One upright carries the press head of a bench bonder. It stands in a foot with a 20 mm reamed bore, 82 deep, and the head has a 20 mm bore, 52 deep, whose shoulder rests on the upright's top end. Measured from the deck at the bottom of the foot, the head's lower face is at 152.

M8 set screws press from the rear: at 20 and 62 in the foot, and at 166 and 194 in the head. The lower one of each pair has a cone point and must fix height and direction, so that the head returns to its place after service.

In use the head is pushed up with 200 N, acting 138.5 mm in front of the axis. The tip that takes this push must move as little as possible. The upright is in plain view. Quantity: 200 a year.

The load bends the post with 200 x 138.5 mm = 27.7 N m. On a 20 mm round that is 35 MPa, so strength is no concern. Over the 70 mm between foot and head it tilts by 27,700 x 70/(210,000 x 7,854) = 1.2 mrad. A 16 mm post would tilt 2.4 times as much, so the full 20 mm bore is used.

Hardened shaft steel is cut to 204 mm, which is 152 plus the 52 mm bore. The ends are turned with 1 mm chamfers, the flats are milled, and the round is ground and hard-chromed, to 19.95 in all.

Two flats, 1 mm deep, face the set screws. They keep screw marks off the round, so the post still draws out of its bores. Both end inside the bores, at 12 to 70 and 158 to 202, so the free length stays fully round. At 20 and 166 each flat has a 90° spot, 6 mm across, for the cone point. A 2 mm pilot hole clears the tip.

The model, in build123d:

```python
"""Post."""

from itertools import product as combinations
from build123d import *

UP, DOWN, LEFT, RIGHT, FRONT, BACK = (Vector(v) for v in [(0, 0, 1), (0, 0, -1), (-1, 0, 0), (1, 0, 0), (0, -1, 0), (0, 1, 0)])
CUT = Mode.SUBTRACT


def both(size, middle=0):
    return middle - size, middle + size


def grid(x, y, z):
    """Every combination of the given coordinates."""
    return list(combinations(*(v if isinstance(v, (tuple, list)) else (v,) for v in (x, y, z))))


LEAD_IN = 0.4
FOOT_H = 10
BASE_H = 70
DECK_T = 15
DECK_Z = FOOT_H + BASE_H + DECK_T
POST_D = 20
POST_TOP = 299
POST_FLAT = 1
POST_PLAY = 0.05
POST_CHAMFER = 1
FOOT_SETS = (20, 62)
SPOT_D, SPOT_PILOT = 6, (2, 4)                  # seats for the cone points of the lower set screws
HEAD_Z = 247
HEAD_SETS = (14, 42)


def facing(at, face, heading=None):
    """A place whose z stands on a face."""
    return Plane(at, heading or (BACK if abs(face.X) > 0.5 else RIGHT), face).location


def outline(corners):
    """A polygon; a third number rounds its corner."""
    with BuildSketch() as shape:
        Polygon(*[c[:2] for c in corners], align=None)
        for u, v, *radius in corners:
            if radius:
                fillet(shape.vertices().sort_by_distance((u, v, 0))[0], radius[0])
    return shape.sketch


def turned(corners, mode=Mode.ADD):
    """Revolves an outline of (radius, z) about z."""
    revolve(Plane.XZ * outline(corners), Axis.Z, mode=mode)


def block(x, y, z, mode=Mode.ADD):
    with Locations((min(x), min(y), min(z))):
        Box(*(abs(b - a) for a, b in (x, y, z)), align=Align.MIN, mode=mode)


def rod(points, way, d, length, mode=Mode.ADD):
    with Locations(*[facing(p, way) for p in points]):
        Cylinder(d / 2, length, align=(Align.CENTER, Align.CENTER, Align.MIN), mode=mode)


def drill(points, face, d, depth):
    rod(points, -face, d, depth, CUT)


def cone(points, face, d):
    """A 90 degree countersink or lead-in, d across at the face."""
    with Locations(*[facing(p, -face) for p in points]):
        Cone(d / 2, 1, d / 2 - 1, align=(Align.CENTER, Align.CENTER, Align.MIN), mode=CUT)


def ends(d, z, lead=LEAD_IN):
    """The outline of a round that is chamfered at both ends."""
    return [(d / 2 - lead, z[0]), (d / 2, z[0] + lead), (d / 2, z[1] - lead), (d / 2 - lead, z[1])]


POST_L = POST_TOP - DECK_Z
POST_FLATS = [(base + low - 8, base + high + 8) for base, (low, high) in [(0, FOOT_SETS), (HEAD_Z - DECK_Z, HEAD_SETS)]]      # for the set screws
POST_SPOTS = grid(0, POST_D / 2 - POST_FLAT, (FOOT_SETS[0], HEAD_Z - DECK_Z + HEAD_SETS[0]))

with BuildPart() as post:
    turned([(0, 0), *ends(POST_D - POST_PLAY, (0, POST_L), POST_CHAMFER), (0, POST_L)])
    for span in POST_FLATS:
        block(both(POST_D), (POST_D / 2 - POST_FLAT, POST_D), span, CUT)
    cone(POST_SPOTS, BACK, SPOT_D)
    drill(POST_SPOTS, BACK, *SPOT_PILOT)

result = post.part
```
